A battery hatch in the flat roof of a drive housing must be closed by a piece that the user can open without tools. Taking as datum an M3 threaded insert in the roof, with x rearward along it, the hatch runs from x 5 to 87.9 and from y -18.4 to 17.4 at its widest; the roof is 1.6 mm thick, its flat outer face ends at x 90.2 and y 19.7, narrowing from x 30 forward to y 16.7 at x 8 and beyond, and under its rear lip there is room 20.6 mm wide, centred on y -0.5, to x 89.8 and 5 mm below the outer face. A screw's head 5.7 mm wide stands on the roof at x 85 and y -23, beside the hatch. A foam pad on the piece's inside presses on the battery, nothing may stand more than 8 mm above the roof, and five are needed a year.

One screw is quicker than several, so the rear end is hooked and only the front is screwed. The plate is 1.6 mm thick and lies on the roof. It overlaps the hatch by 1.3 mm along the inner side, by 2.3 mm at the rear and outer edges, and by 11 mm at the front, where a 3.4 mm hole takes a knurled M3 screw.

The hook is 20 mm wide and 2.4 mm thick. It goes down through the hatch and reaches 1.6 mm under the rear lip, which holds that end against the foam's push. The user tilts the door in and swings it shut.

It is printed in PLA on its outer face. The hook's catching face leans at 45 degrees, so it prints without support. The outer edge has a 0.6 mm chamfer.

CAD program (build123d, mm):

```python
"""Battery door. The brief's insert stands at (-152, 23), with its top at z -46.7 on the roof's outer face. Here x runs forward, and -z is outward."""

from build123d import *

M3_CLEAR = 3.4
BOARD_FACE, BOARD_T = -9, 4
BOARD_BACK = BOARD_FACE - BOARD_T
BINDING_T = 0.5
STRAP_T = 2
SPACER_T = BINDING_T + STRAP_T
CARRIER_H = 29.6
COVER_T = 1.6
COVER_PLAY = 0.3
FLOOR_UNDER = BOARD_BACK - SPACER_T
ROOF_W = FLOOR_UNDER - CARRIER_H
CARRIER_EDGE = [(1.8, 35), (-9, 46.2), (-42, 46.2), (-72, 42.5), (-86, 39), (-160, 39), (-182, 42), (-241.5, 42)]
BATTERY_AT = (-213, 22.5)
BATTERY_SIZE = (53, 35, 17)
BATTERY_PLAY = 0.4
RIM_T = 1.6
WELL_U, WELL_V = ([middle + side * (size / 2 + BATTERY_PLAY) for side in (-1, 1)] for middle, size in zip(BATTERY_AT, BATTERY_SIZE))
DOOR_U = -146
DOOR_LAP = 1.3
DOOR_SCREW = (-152, 23)
DOOR_HOOK_W = 20
DOOR_HOOK_T = 2.4
COVER_CHAMFER = 1.2
DOOR_GROW = COVER_PLAY + COVER_T - COVER_CHAMFER
CUT = Mode.SUBTRACT


def rod(d, start, way, length, mode=Mode.ADD):
    add(Solid.make_cylinder(d / 2, length, Plane(start, z_dir=way)), mode=mode)


def bore(d, start, way, length):
    rod(d, start, way, length, CUT)


def outline(corners, plane=Plane.XY, grow=0):
    """A face through corners (x, y, radius), grown all round."""
    with BuildSketch() as face:
        Polygon(*[c[:2] for c in corners], align=None)
        for x, y, radius in (c for c in corners if c[2]):
            fillet(face.vertices().sort_by_distance((x, y, 0))[0], radius)
        if grow:
            offset(amount=grow, kind=Kind.INTERSECTION)
    return plane * face.sketch


def both_sides(edge, radius=0):
    half = [(*corner, radius)[:3] for corner in edge]
    return half + [(u, -v, r) for u, v, r in half[::-1]]


def level(w):
    return Plane.XY.offset(w)


def over_battery(grow, u, v):
    """The outline of the housing's floor (CARRIER_EDGE), laid on the roof's outer face and grown all round: its corner behind x = u and beyond y = v."""
    with BuildSketch() as plan:
        add(outline(both_sides(CARRIER_EDGE, 3), grow=grow))
        with Locations((u, v)):
            RectangleRounded(2 * BATTERY_SIZE[0], 2 * BATTERY_SIZE[1], 2, align=(Align.MAX, Align.MIN), mode=Mode.INTERSECT)
    return level(ROOF_W - COVER_T) * plan.sketch


face, edge = ROOF_W - COVER_T, WELL_U[0] + COVER_PLAY
hook = [(edge, face, 0), (edge + DOOR_HOOK_T, face, 0), (edge + DOOR_HOOK_T, ROOF_W + DOOR_HOOK_T, 0), (WELL_U[0] - RIM_T, ROOF_W + DOOR_HOOK_T, 0),
        (WELL_U[0] - RIM_T, ROOF_W + RIM_T + 0.1, 0), (edge, ROOF_W - COVER_PLAY + 0.1, 0)]
with BuildPart() as part:
    extrude(over_battery(DOOR_GROW, DOOR_U, WELL_V[0] - DOOR_LAP), amount=COVER_T, dir=(0, 0, -1))
    chamfer(part.edges().group_by(Axis.Z)[0], 0.6)
    extrude(outline(hook, Plane.XZ.offset(-BATTERY_AT[1])), amount=DOOR_HOOK_W / 2, both=True)
    bore(M3_CLEAR, (*DOOR_SCREW, face), (0, 0, -1), COVER_T)

result = part.part
```
